Twelve arc magnets run round the outside of a small motor's stator. This ring has to hold them against flying out and close the magnetic path behind them. There are four motors per quadcopter, so 2,000 a year.

All heights are from the motor's mounting face, in mm. The magnets are 0.1 g each, lie at a mean radius of 7.7 with their backs at radius 8.17, and reach from z 3.6 to 7.6. They are glued in. Above them an aluminium cap offers a seat 16.44 in diameter from z 7.6 to 8.3, ending at a shoulder 18 across. Twelve teeth, 0.7 wide, carry the seat on down between the magnets to z 6.8. The cap must stay put without screws. Motor leads pass underneath, in the lowest 2 mm. The rotor reaches 36,000 rpm and is not balanced afterwards. It gets damp.

Only a magnetic metal can close the path, so aluminium is out. S355 steel does it at low cost. It is blackened against damp, and wiped with oil once the magnets' glue has set, because the black layer is porous. The ring is bored, turned and parted from tube in one chucking, so that bore and outside run true to each other; that matters when nobody balances the rotor.

The bore is 16.4 mm, which leaves 0.03 mm for glue behind the magnets and presses 0.04 mm tight on the cap's seat. The outside is 18 mm, flush with the cap, giving a 0.8 mm wall.

At 36,000 rpm each magnet pulls outward with 0.0001 × 0.0077 × 3,770² = 11 N. Twelve of them put 12 × 11 / 2π = 21 N in the wall, about 5 N/mm² on its 0.8 × 5.6 mm section. The ring's own mass adds 7,850 × (0.0086 × 3,770)² = 8 million Pa, or 8 N/mm².

The press strains the wall far more, at the seat. If the cap gave nothing, the steel would stretch by 0.04 / 16.4 = 0.24 %. S355 yields at 355 / 210,000 = 0.17 % but breaks only near 20 %, so at worst the wall yields a little there and still grips.

The ring runs from z 2.7 to 8.3. It covers the magnets at both ends and stays above the leads. Small chamfers at the top ease the pressing.

The model, in FreeCAD:

```python
"""Flux ring."""

import FreeCAD as App
import Part
from FreeCAD import Vector

BELL_D, RING_ID, RING_Z, RING_TOP, RING_EDGE = 18, 16.4, 2.7, 8.3, 0.15

base = Vector(0, 0, RING_Z)
ring = Part.makeCylinder(BELL_D / 2, RING_TOP - RING_Z, base)
ring = ring.cut(Part.makeCylinder(RING_ID / 2, RING_TOP - RING_Z, base))
rims = [e for e in ring.Edges if isinstance(e.Curve, Part.Circle)]
ring = ring.makeChamfer(
    RING_EDGE,
    [rim for rim in rims if rim.Curve.Center.z > RING_Z + 1 or rim.Curve.Radius > RING_ID / 2 + RING_EDGE],
)

result = ring
Part.show(result)
```
